Three links of a walking robot share this pin, which stands in a steel crank 1.2 mm thick with a 2.35 mm hole and circles at 72 rpm on a 10.5 mm radius. In front of the crank come four 0.5 mm washers and, between them, three bushes 1.5 mm long with a 2.1 mm bore on which the links turn, then an M2 nut 1.6 mm thick that the buyer tightens from the front; behind the crank there is 3.5 mm of room. The drive's limit of 0.2 N m can fall on the foremost link, 5.25 mm ahead of the crank's face, and the robot is made 20,000 times a year.

The bushes set a 2 mm shank. Square to the crank, the limit gives 0.2 N m / 10.5 mm = 19 N, which bends the pin by 19 x 5.25 = 100 N mm at the crank's face. Over 0.785 mm³ that is 127 MPa, and more near a dead point. A thread cut all the way down would leave a 1.5 mm core and about 300 MPa, so only the last 4 mm are threaded. The thread starts 5.4 mm out, where hardly any bending is left.

I head the pin from C10C wire and roll the thread and knurl. A 2.4 mm knurled seat is pressed into the crank from behind and keeps the pin from turning under the spanner. The 4 mm head, 0.8 mm thick, is drawn against the crank by the nut and holds the pin square.

Stack and nut take 8.1 mm. The pin reaches 9.4 mm past the crank, so the nut has its full thread.

The model, in build123d:

```python
"""Crank pin. Its head bears on the crank's rear face at z = 0, and its shank runs forward along -z."""

import math
from build123d import *

T = 1.2  # plates and links
M2 = 2
CRANK_PIN_L, CRANK_PIN_THREAD, CRANK_PIN_SEAT = 10.6, 4, 2.4


def polar(centre, radius, angle):
    return centre[0] + radius * math.cos(math.radians(angle)), centre[1] + radius * math.sin(math.radians(angle))


def heading(a, b):
    return math.degrees(math.atan2(b[1] - a[1], b[0] - a[0]))


def belt(*circles):
    """The face inside a belt that runs anticlockwise round circles (x, y, r); r < 0 is a hollow, r = 0 a corner."""
    pairs = list(zip(circles, circles[1:] + circles[:1]))
    normals = [heading(a, b) - math.degrees(math.acos((a[2] - b[2]) / math.dist(a[:2], b[:2]))) for a, b in pairs]
    edges = []
    for (a, b), normal, following in zip(pairs, normals, normals[1:] + normals[:1]):
        start, end = polar(a, a[2], normal), polar(b, b[2], normal)
        edges.append(Edge.make_line(start, end))
        if b[2]:
            sweep = (following - normal) % 360 - 360 * (b[2] < 0)
            edges.append(Edge.make_three_point_arc(end, polar(b, b[2], normal + sweep / 2), polar(b, b[2], following)))
    return Face(Wire(edges))


def rounded(*corners):
    """A polygon of corners (x, y, radius)."""
    if sum(a[0] * b[1] - a[1] * b[0] for a, b in zip(corners, corners[1:] + corners[:1])) < 0:
        corners = corners[::-1]
    circles = []
    for a, b, c in zip(corners[-1:] + corners, corners, corners[1:] + corners[:1]):
        turn = (heading(b, c) - heading(a, b) + 180) % 360 - 180
        r = math.copysign(b[2], turn)
        circles.append((*polar(b, r / math.cos(math.radians(turn / 2)), heading(a, b) + 90 + turn / 2), r))
    return belt(*circles)


def turned(*profile):
    """A round piece from its half section (r, z)."""
    with BuildPart() as part:
        with BuildSketch(Plane.XZ):
            add(rounded(*[(*p, 0)[:3] for p in profile]))
        revolve(axis=Axis.Z)
    return part.part


def crank_pin_profile(tip_d=M2):
    """Its knurl is pressed into the crank from behind and keeps it from turning; the nut clamps it square by its head. Only the tip is threaded."""
    seat, thread, tip = CRANK_PIN_SEAT / 2, CRANK_PIN_THREAD - CRANK_PIN_L, tip_d / 2
    step_down = [(tip, thread), (M2 / 2, thread + 0.3)] * (tip_d < M2)
    return [(0, -CRANK_PIN_L), (tip - 0.2, -CRANK_PIN_L), (tip, 0.2 - CRANK_PIN_L), *step_down, (M2 / 2, 0.1 - T), (seat, 0.2 - T), (seat, 0), (2, 0), (2, 0.6), (1.8, 0.8), (0, 0.8)]


result = turned(*crank_pin_profile())
```
